The lens hangs on the camera by this part: 500 g, 12,000 a year. The camera's seat is zero, forward plus, in mm. Behind it goes a male M42 × 1 thread to −5.5, with room for a cap's nubs at its root. Inside, keep 32 open; side light must not glance onto the film.

A 1.9 mm stop-down pin slides at radius 18.3, −15.5°, its 3.4 mm head resting at 2. The lever bracket, 0.8 mm sheet, stands at 14.5 on M1.6 × 3 screws at x 26.2, y −0.5 and 4.5; levers reach down to 2 within radius 23.

The frame, 60.9 outside, butts at 25.5, tapped M2 on radius 28.6 at 35, 125, 215 and 305°; key feet behind it, at 80° and 260°, need 2.5 out to radius 30. The aperture ring's 63.4 bore overlaps from 29.6 and steps in at 30.4.

One piece turned from 6061-T6 tube keeps the mount thread, the seat and the frame's fit on one axis. It is then milled and anodised black.

A 1.5 mm relief between thread and seat lets the lens screw home and catches the cap. The throat has 90° vee grooves at 0.5 mm pitch, 32.5 mm over the crests, because a plain bore mirrors glancing light. The pin's hole keeps 0.8 mm of wall to the grooves and 0.95 mm to the relief; the pin only slides there.

A 47 mm well holds the levers' lower ends. Four milled bays clear the key feet and the bracket. The pillars left between them carry the M2 screws, whose heads sink into the step at 9.5. The bracket's holes are 3 mm deep and leave 2 mm above that step.

The front lip, 63.2 outside and 1.1 thick, enters the aperture ring as a light trap.

The part in CadQuery (millimetres):

```python
"""Rear housing. Four pillars inside carry its screws."""

import math
import cadquery as cq

MOUNT = (42, 1)  # M42 x 1 camera mount, its shoulder 45.46 from the film, its start timed to the stop-down pin
SMALL = (1.6, 0.35)
LONG_FREE = 2.2
LONG_SINK = 4.5
EDGE = 0.2
STEP_D, STEP_Z = 50, 9.5
HOUSING_D = 63.2
RIB_PITCH, RIB_DEEP = 0.5, 0.3  # the bores behind the iris are ribbed against stray light; the vee grooves overlap to sharp crests
BODY_D = 61
BODY_Z = (25.5, 45)
LONG_R, LONG_ANGLES = 28.6, (35, 125, 215, 305)
BAY = (25.2, 10, 16)  # between the housing's screw pillars: middle radius, width, arc from a screw
ROD_R = 17.6
FIRST_CLICK, CLICK_STEP = 3, 5.4  # the slanted slots of the drive ring give one stop for each step
CLICKS = (0, *[FIRST_CLICK + k * CLICK_STEP for k in range(6)])  # f/3.5, 4, 5.6, 8, 11, 16, 22
RING_TURN, PRESET_GAP = CLICKS[-1], 0.5  # at f/3.5 the preset pin stands so many degrees off its rod
IRIS_TURN = RING_TURN + PRESET_GAP
LIP_Z = 30.3
MOUNT_L, MOUNT_RELIEF, THROAT_D, WELL_D, WELL_Z, FLOOR_Z = 5.5, 1.5, 33, 47, 2, 14.5
PIN_R = 18.3
PIN_D = 2
CRANK_Y = 2
SHORT_ARM = 7
LONG_ARM = 36
BRACKET_SCREWS = [(26.2, CRANK_Y - 2.5), (26.2, CRANK_Y + 2.5)]
BRACKET_SCREW_L = 3  # its blind hole leaves the housing's outer face whole


def polar(r, angle):
    return r * math.cos(math.radians(angle)), r * math.sin(math.radians(angle))


def asind(ratio):
    return math.degrees(math.asin(ratio))


ROD_ANGLE = -IRIS_TURN / 2
LEAN = asind((CRANK_Y - polar(ROD_R, ROD_ANGLE)[1]) / LONG_ARM)
NOSE_Y, NOSE_DROP = polar(SHORT_ARM, LEAN)
PIN_ANGLE = asind((CRANK_Y - NOSE_Y) / PIN_R)
PIN_XY = polar(PIN_R, PIN_ANGLE)
THROAT_RIBS = THROAT_D - 2 * RIB_DEEP, -MOUNT_L, 16  # they stand inward, and leave the stop-down pin its wall


def steps(z, *lands):
    """A stepped side from the height z on; a land is (diameter, height of its end, chamfer at its start, chamfer at its end)."""
    points = []
    for d, end, *chamfers in lands:
        points += [(d, z, *filter(None, chamfers[:1])), (d, end, *chamfers[1:])]
        z = end
    return points


HOUSING = (
    steps(-MOUNT_L, (MOUNT[0], -MOUNT_RELIEF, 0.7), (40.5, 0), (STEP_D, STEP_Z, EDGE), (HOUSING_D, LIP_Z, EDGE, EDGE)),
    steps(-MOUNT_L, (THROAT_RIBS[0], WELL_Z), (WELL_D, FLOOR_Z), (51.2, BODY_Z[0]), (BODY_D, LIP_Z, 0, EDGE)))


def chamfered(section):
    """The outside and the inside of a section as (diameter, height) points, with their chamfers."""
    sides = []
    for side, other in (section, section[::-1]):
        path = [cq.Vector(p[0] / 2, p[1]) for p in (other[0], *side, other[-1])]
        points = []
        for k, point in enumerate(side, 1):
            ends = [path[k] + (path[k + way] - path[k]).normalized() * point[2] for way in (-1, 1)] if point[2:] else [path[k]]
            points += [(2 * end.x, end.y) for end in ends]
        sides.append(points)
    return sides


def turned(section):
    outside, inside = chamfered(section)
    return (
        cq.Workplane("XZ")
        .polyline([(d / 2, z) for d, z in outside + inside[::-1]])
        .close()
        .revolve(360, (0, 0), (0, 1))
    )


def rib_grooves(d, first, count):
    root = d / 2 + RIB_DEEP
    last = first + (count - 1) * RIB_PITCH
    points = [(root - RIB_PITCH, first - RIB_PITCH)]
    for k in range(count):
        z = first + k * RIB_PITCH
        if k:
            points.append((root - RIB_PITCH / 2, z - RIB_PITCH / 2))
        points.append((root, z))
    points.append((root - RIB_PITCH, last + RIB_PITCH))
    return cq.Workplane("XZ").polyline(points).close().revolve(360, (0, 0), (0, 1))


def bays():
    r, width, gap = BAY
    sketch = cq.Workplane("XY", origin=(0, 0, FLOOR_Z))
    for angle in LONG_ANGLES:
        start, end = angle + gap, angle + 360 / len(LONG_ANGLES) - gap
        middle = (start + end) / 2
        (x0, y0), (dx0, dy0) = polar(r, start), polar(width / 2, start - 90)
        (x1, y1), (dx1, dy1) = polar(r, end), polar(width / 2, end + 90)
        sketch = (
            sketch.moveTo(*polar(r - width / 2, start))
            .threePointArc(polar(r - width / 2, middle), polar(r - width / 2, end))
            .threePointArc((x1 + dx1, y1 + dy1), polar(r + width / 2, end))
            .threePointArc(polar(r + width / 2, middle), polar(r + width / 2, start))
            .threePointArc((x0 + dx0, y0 + dy0), polar(r - width / 2, start))
            .close()
        )
    return sketch.extrude(BODY_Z[0] - FLOOR_Z)


# the long screws enter from below, at the step
step_face = cq.Workplane(cq.Plane(origin=(0, 0, STEP_Z), xDir=(1, 0, 0), normal=(0, 0, -1)))

housing = (
    turned(HOUSING)
    .cut(rib_grooves(*THROAT_RIBS))
    .cut(bays())
    .copyWorkplane(step_face)
    .pushPoints([polar(LONG_R, -a) for a in LONG_ANGLES])
    .cskHole(LONG_FREE, LONG_SINK, 90, depth=BODY_Z[0] - STEP_Z)
    .copyWorkplane(cq.Workplane("XY", origin=(0, 0, WELL_Z)))
    .pushPoints([PIN_XY])
    .hole(PIN_D)
    .copyWorkplane(cq.Workplane("XY", origin=(0, 0, FLOOR_Z)))
    .pushPoints(BRACKET_SCREWS)
    .hole(SMALL[0], BRACKET_SCREW_L)
)

result = housing
```
